An instrument's emergency stop sits in a recess of a plastic control pod, and this part forms the recess and carries the switch, 200 a year. Measured from the pod's front face, the pod offers a 72.4 mm hole through a 4 mm wall, opened to 78.4 mm for the first 2 mm; the switch needs a 22.3 mm hole, a 46 mm legend disc lies under its collar, its 30 mm button ends 18 mm above the seat and should stand 6 mm proud of the pod, and a 5 mm thick ring nut holds it from behind, with this part and the nut within 22 mm of the front face. A palm pushes the button with 30 N, and fingers must get round it to twist it free.

The button ends 18 mm above its seat and should stand 6 mm proud, so the seat lies 12 mm deep. Everything is round about one axis, which makes this a turned part; I take 6061 and anodise it clear, since hands touch it.

The floor is 48 mm across for the 46 mm legend and 2 mm thick. With the nut behind it the stack ends at 19 mm, inside the 22 mm allowed. From the floor the wall opens as a cone to 68 mm, then flares to 77 mm at the front. That leaves 9 mm outside the button's edge at the floor and over 20 mm at the front, enough for fingertips.

Outside, a 72 mm body passes through the pod's hole, and a 78 mm rim, 2 mm thick at its edge, drops into the step, flush with the front. The flare thins the rim to 0.8 mm where it joins the body; round a 72 mm circle that is about 180 mm² in shear, ample for 30 N. The push runs from the rim straight into that step, so the glue only has to resist pulling and twisting.

The model, in OpenSCAD:

```openscad
// Stop dish.

$fn = 180;

DISH_D = 78;
DISH_FLOOR_D = 48;
DISH_DEPTH = 12;
STOP_HOLE = 22.3;

DISH_OUTSIDE = [
    [DISH_D / 2 - 3, -DISH_DEPTH - 2],
    [DISH_D / 2 - 3, -2],
    [DISH_D / 2, -2],
    [DISH_D / 2, 0]
];
DISH_INSIDE = [
    [DISH_D / 2 - 0.5, 0],
    [DISH_D / 2 - 5, -2],
    [DISH_FLOOR_D / 2, -DISH_DEPTH],
    [STOP_HOLE / 2, -DISH_DEPTH],
    [STOP_HOLE / 2, -DISH_DEPTH - 2]
];

module stop_dish() {
    rotate_extrude()
        polygon(concat(DISH_OUTSIDE, DISH_INSIDE));  // IEC 60947 hole for a 22 mm switch
}

stop_dish();
```
